A robot's forward sensors need one firm seat on its front beam, so that their directions stay fixed to each other. x from the middle, y forward from the beam's face, z from the floor.
- Beam: flat, x ±124, z 562 to 628; M5 threads at x ±72, z 590.
- Range sensor: 64 wide, 26 high, 22 deep, looking forward, centred at y 26, z 561. Two M3 threads in its underside, x ±14. Its lead leaves at the back, under the beam. Its glass should be shielded from knocks.
- Camera stem: 20 wide, stands on a level face at z 627, M4 screws at x 0, y 10 and 21.
- The camera's lead, 3.5 mm, comes down at x 25, y 4, with its plug already on.
- Survey target: a 14 mm cube, glued on at x 54, y 10, same level.
- All sensors together: 0.12 kg. Outdoors, dusty. Ten a year.

With 0.12 kg to carry, this bracket is about position and protection. I mill it from one piece of 6061-T6, so both sensors refer to the same solid body and there is no bent angle or joint in it to drift.

The body is 94 wide and 50 deep. The range sensor sits inside an oblong opening, 68 × 28, and its face ends 13 mm behind the bracket's front, which takes the knocks. The body hangs 23 mm below the beam, so the sensor's lead gets out at the back. Under the opening, 9 mm of metal take the two M3 screws.

Above it, two more openings lighten the block. Between them a 20 mm post remains, just where the stem's M4 threads go down. A flange 17 mm deep widens the top to 124 mm and gives the survey target its place.

The camera's lead lies in a groove cut into the back. It is laid in before the bracket is screwed on, so the plug needn't pass a hole. Thin ears, 6 mm, reach out to the beam's threads.

The part in OpenSCAD (millimetres):

```openscad
// Sensor bracket. Here y runs backward: the beam's face lies at y = -406, the bracket's front at y = -456.

$fn = 96;
eps = 0.01;

PITCH_4 = 0.7;
CLEAR_3 = 3.4;
CLEAR_5 = 5.5;
CROSS_FRONT = 406;
BRACKET_W = 94;
BRACKET_FRONT = 456;
BRACKET_LOW = 539;
BRACKET_TOP = 627;
BRACKET_SCREW_X = 72;
BRACKET_SCREW_Z = 590;
BRACKET_EAR = 6;
BRACKET_FLANGE = 17;
WINDOW_Z = 562;
WINDOW_W = 68;
WINDOW_H = 28;
RANGER_Y = 432;
RANGER_SCREW_X = 14;
STEM_SCREW_Y = [416, 427];
CAMERA_LEAD_X = 25;

half = BRACKET_W / 2;
depth = BRACKET_FRONT - CROSS_FRONT;
wide = 62;
tip = BRACKET_SCREW_X + 9;

flange = [
    [half, BRACKET_LOW + 8, 0],
    [half, BRACKET_LOW + 13, 4.5],
    [wide, BRACKET_LOW + 13, 6],
    [wide, BRACKET_TOP, 0]
];
ear = [
    [wide, BRACKET_SCREW_Z - 20, 0],
    [wide, BRACKET_SCREW_Z - 12, 4.5],
    [tip, BRACKET_SCREW_Z - 12, 6],
    [tip, BRACKET_SCREW_Z + 12, 6],
    [wide, BRACKET_SCREW_Z + 12, 4.5],
    [wide, BRACKET_SCREW_Z + 20, 0]
];

function xy(p) = [p.x, p.y];
function toward(p, q) = (xy(q) - xy(p)) / norm(xy(q) - xy(p));

// The arc that rounds the right-angled corner p between its neighbours a and b.
function corner(a, p, b) =
    let (u = toward(p, a), v = toward(p, b), r = p.z, steps = $fn / 4)
    r == 0
        ? [xy(p)]
        : [for (i = [0 : steps])
            let (t = 90 * i / steps)
            xy(p) + r * (u * (1 - sin(t)) + v * (1 - cos(t)))];

// The points, followed by their mirror images in reverse order.
function both_sides(points) = concat(
    points,
    [for (i = [len(points) - 1 : -1 : 0]) [-points[i].x, points[i].y, points[i].z]]
);

// A polygon; a point's third number rounds that corner.
module outline(points) {
    n = len(points);
    polygon([
        for (i = [0 : n - 1])
            each corner(points[(i + n - 1) % n], points[i], points[(i + 1) % n])
    ]);
}

// Extrudes a profile of x and z from the beam's face toward the front.
module from_beam(thickness) {
    translate([0, -CROSS_FRONT, 0])
        rotate([90, 0, 0])
            linear_extrude(thickness)
                children();
}

// A hole down from the origin, open at the top.
module drill(d, depth) {
    translate([0, 0, -depth])
        cylinder(d = d, h = depth + eps);
}

// Blind tapped hole: the thread at its major diameter, and the core hole two pitches deeper.
module tap(m, pitch, depth) {
    drill(m, depth);
    drill(m - pitch, depth + 2 * pitch);
}

module windows() {
    hull()
        for (s = [-1, 1])
            translate([s * (WINDOW_W - WINDOW_H) / 2, WINDOW_Z])
                circle(d = WINDOW_H);
    for (x = [-25, 25])
        translate([x, 604])
            offset(r = 9)
                square([30 - 2 * 9, 32 - 2 * 9], center = true);
}

module bracket() {
    difference() {
        union() {
            from_beam(depth)
                outline([
                    [-half, BRACKET_LOW, 8],
                    [half, BRACKET_LOW, 8],
                    [half, BRACKET_TOP, 0],
                    [-half, BRACKET_TOP, 0]
                ]);
            from_beam(BRACKET_FLANGE) outline(both_sides(flange));
            from_beam(BRACKET_EAR) outline(both_sides(ear));
        }

        translate([0, eps, 0])
            from_beam(depth + 2 * eps)
                windows();

        for (s = [-1, 1]) {
            translate([s * BRACKET_SCREW_X, -CROSS_FRONT, BRACKET_SCREW_Z])
                rotate([-90, 0, 0])
                    drill(CLEAR_5, BRACKET_EAR + eps);
            translate([s * RANGER_SCREW_X, -RANGER_Y, BRACKET_LOW])
                rotate([180, 0, 0])
                    drill(CLEAR_3, WINDOW_Z - WINDOW_H / 2 - BRACKET_LOW + eps);
        }

        for (y = STEM_SCREW_Y)
            translate([0, -y, BRACKET_TOP])
                tap(4, PITCH_4, 11.5);

        // the camera's lead is laid in from behind
        translate([CAMERA_LEAD_X - 5, -CROSS_FRONT - 8, WINDOW_Z])
            cube([10, 8 + eps, BRACKET_TOP - WINDOW_Z + eps]);
    }
}

bracket();
```
